A two-phase stepper motor with 1.8° steps needs the repeating sheet of its 22 mm stator stack, 430,000 a year. Inside it, on the motor axis, turns a 38 mm rotor with 50 teeth and 0.08 mm of air round it; each of eight coils has 45 turns of 0.47 mm wire in six rows, laid in by a needle, over slot linings 0.95 mm thick with 0.08 mm of play. The outside is a 56.4 mm square that must leave room at its corners for M5 screw heads on a 47.14 mm square, M3 tie screws pass 25 and 15.5 mm off the centre lines, every 90°, and the flux alternates at up to 500 Hz.

At 500 Hz the iron has to be thin and insulated, so I use 0.5 mm M400-50A, blanked in a progressive die. That also suits 430,000 sheets a year.

Eight poles at 45° stand 6.25 rotor teeth apart, and the quarter tooth left over gives the 1.8° step. Each pole has six teeth at 7.5°, a little wider than the rotor's 7.2°, which keeps the detent torque low. Round gaps of 1.6 mm leave teeth about 0.9 wide, but the outer two of each pole, next to the wider slot mouths, are only 0.7.

The slots run from 20.4 to 25.3 mm off the axis. Those 4.9 mm hold six rows of wire, 2.82, and two linings with their play, 2.06. A 2 mm mouth lets the needle in. The poles are 6.8 mm wide.

The corners are cut back to 19 mm from the centre lines for the screw heads. Four half-sheared pegs, 2 mm across, hold the stack together for handling, and 3.3 mm holes pass the tie screws. Two shallow flutes run along each side.

The model, in FreeCAD:

```python
"""Stator lamination."""

import math
import FreeCAD as App
import Part
from FreeCAD import Vector

FRAME = 56.4  # NEMA 23 flange
CORNER_R = 3
RELIEF = 19  # walls of the corner reliefs, from the centre lines
RELIEF_R = 5  # clears the head of an M5 cap screw
TIE_AT = (25, -15.5)  # repeats every 90 degrees
SHEET = 0.5
POLES = 8
POLE_TEETH = 6
STATOR_TOOTH_ANGLE = 360 / (POLES * POLE_TEETH)  # wider apart than the rotor's teeth, which keeps the detent torque low
ROTOR_D, AIR_GAP = 38, 0.08
BORE_D = ROTOR_D + 2 * AIR_GAP
NOTCH_D = 1.6  # round gap between two teeth
STATOR_NOTCH_R = 19.05
POLE_W, SHOE_BACK, YOKE = 6.8, 20.4, 25.3
SLOT_MOUTH, SLOT_R = 2, 0.3
STATOR_TIE_D = 3.3
LOCK_D, LOCK_H, LOCK_PRESS = 2, 0.25, 0.02  # half-sheared interlocks
STATOR_LOCK_AT = (25, 15.5)
FLUTE_AT, FLUTE_W, FLUTE_DEEP = 11, 3, 0.2
UP = Vector(0, 0, 1)


def tan(degrees):
    return math.tan(math.radians(degrees))


def turned(point, degrees):
    """A point of the plane, turned about the axis."""
    c, s = math.cos(math.radians(degrees)), math.sin(math.radians(degrees))
    return (point[0] * c - point[1] * s, point[0] * s + point[1] * c)


TIES = [turned(TIE_AT, 90 * k) for k in range(4)]
STATOR_LOCKS = [turned(STATOR_LOCK_AT, 90 * k) for k in range(4)]
STATOR_NOTCHES = [360 / POLES * p + STATOR_TOOTH_ANGLE * (k - (POLE_TEETH - 2) / 2)
                  for p in range(POLES) for k in range(POLE_TEETH - 1)]  # angles


def outline(points):
    """A polygon of (x, y) or (x, y, corner radius)."""
    corners = [Vector(p[0], p[1], 0) for p in points]
    starts, ends, arcs = [], [], []
    for i, p in enumerate(points):
        corner = corners[i]
        if len(p) == 2:
            starts.append(corner)
            ends.append(corner)
            arcs.append(None)
            continue
        r = p[2]
        back = (corners[i - 1] - corner).normalize()
        ahead = (corners[(i + 1) % len(corners)] - corner).normalize()
        half = back.getAngle(ahead) / 2
        start = corner + back * (r / math.tan(half))
        end = corner + ahead * (r / math.tan(half))
        middle = corner + (back + ahead).normalize() * (r / math.sin(half) - r)
        starts.append(start)
        ends.append(end)
        arcs.append(Part.Arc(start, middle, end).toShape())
    edges = []
    for i, arc in enumerate(arcs):
        if arc:
            edges.append(arc)
        edges.append(Part.LineSegment(ends[i], starts[(i + 1) % len(starts)]).toShape())
    return Part.Face(Part.Wire(edges))


def body_corners():
    """The square with its four corner reliefs."""
    quarter = [(FRAME / 2, RELIEF, CORNER_R), (RELIEF, RELIEF, RELIEF_R), (RELIEF, FRAME / 2, CORNER_R)]
    return [(*turned(p, 90 * k), p[2]) for k in range(4) for p in quarter]


def stator_corners():
    """The same outline, with the flutes."""
    flutes = [(FRAME / 2 - deep, y + step) for y in (-FLUTE_AT, FLUTE_AT) for deep, step in ((0, -FLUTE_W / 2), (FLUTE_DEEP, 0), (0, FLUTE_W / 2))]
    body = body_corners()
    return [p for k in range(4) for p in (*(turned(q, 90 * k) for q in flutes), *body[3 * k:3 * k + 3])]


def slot_corners(inset, mouth, reach=None):
    """The winding slot between the poles at 0 and 45 degrees, drawn in by inset; reach carries its mouth on into the bore."""
    half = 180 / POLES
    shoe, side, yoke = SHOE_BACK + inset, POLE_W / 2 + inset, YOKE - inset
    lip = (shoe, shoe * tan(half) - mouth / 2 / math.cos(math.radians(half)))
    one = [lip, (shoe, side), (yoke, side)]
    if reach:
        one = [turned((reach, -mouth / 2), half), *one]
    other = [turned((x, -y), 2 * half) for x, y in reversed(one)]
    return [*one, (yoke, yoke * tan(half)), *other]


def stator_slot():
    corners = slot_corners(0, SLOT_MOUTH, BORE_D / 2 - 1)
    return [corners[0], *[(*p, SLOT_R) for p in corners[1:-1]], corners[-1]]


def stator_shape():
    body = outline(stator_corners()).extrude(UP * SHEET)
    cuts = [Part.makeCylinder(BORE_D / 2, SHEET)]
    slot = outline(stator_slot()).extrude(UP * SHEET)
    cuts += [slot.rotated(Vector(), UP, 360 / POLES * p) for p in range(POLES)]
    # on the -x side the seam of the cylinder faces the bore and is cut away
    notch = Part.makeCylinder(NOTCH_D / 2, SHEET, Vector(-STATOR_NOTCH_R, 0, 0))
    cuts += [notch.rotated(Vector(), UP, angle) for angle in STATOR_NOTCHES]
    cuts += [Part.makeCylinder(STATOR_TIE_D / 2, SHEET, Vector(x, y, 0)) for x, y in TIES]
    return body.cut(cuts)


sheet = stator_shape()
sheet = sheet.cut([Part.makeCylinder(LOCK_D / 2, LOCK_H, Vector(x, y, 0)) for x, y in STATOR_LOCKS])
sheet = sheet.fuse([Part.makeCylinder((LOCK_D + LOCK_PRESS) / 2, LOCK_H, Vector(x, y, SHEET)) for x, y in STATOR_LOCKS])

result = sheet.removeSplitter()
Part.show(result)
```
